A cross-bar ties the two acrylic walls of a small robot car together and sets their distance.

Requirements:
- Inner faces of the walls: 60 apart.
- Each wall is 3 thick with a 3.2 hole, and is held by an M3 × 6 pan-head screw from outside.
- The screws are undone and tightened many times over the car's life.
- When the cells are changed, their holder slides across the bar, 3.3 above its centre line. The bar must not catch it, whichever way round it sits.
- Quantity: 3,000 a year.

Free-cutting brass takes a clean M3 thread and stands repeated screwing far better than a thread in plastic. Hexagon bar needs no work along its length: it is sawn, and each end is faced, chamfered, drilled and tapped.

The section is 5 across flats. That leaves 1 mm of wall outside the M3 thread, and its corners lie 2.9 from the centre, under the 3.3 that the holder allows. A 6 mm hexagon would reach 3.5 and catch. The flats also give a spanner a hold.

Length is 60, face to face. A 6 mm screw through a 3 mm wall enters by 3 mm. The thread is 7 deep in a hole drilled to 9.5, so the tap has room to run out and a longer screw also fits.

The part in CadQuery (millimetres):

```python
"""Standoff. M3 x 60 female-female, along z."""

from math import cos, radians, tan
import cadquery as cq

GAP = 60                        # between the side plates
STANDOFF_AF = 5
STANDOFF_THREAD = 7
STANDOFF_DRILL, STANDOFF_DEPTH = 2.5, 9.5

core, point = STANDOFF_DRILL / 2, STANDOFF_DRILL / 2 / tan(radians(59))
bar = cq.Workplane("XY").polygon(6, STANDOFF_AF / cos(radians(30))).extrude(GAP / 2, both=True)
end = (
    cq.Workplane("XZ", origin=(0, 0, GAP / 2))
    .polyline([(0, 0), (0, -STANDOFF_DEPTH - point), (core, -STANDOFF_DEPTH), (core, -STANDOFF_THREAD), (1.5, -STANDOFF_THREAD),
               (1.5, -0.1), (1.6, 0)])
    .close()
    .polyline([(STANDOFF_AF / 2, 0), (STANDOFF_AF / 2 + 0.5, -0.5), (STANDOFF_AF / 2 + 0.5, 0)])
    .close()
    .revolve(360, (0, 0, 0), (0, 1, 0))
)

result = bar.cut(end).cut(end.mirror("XY"))
```
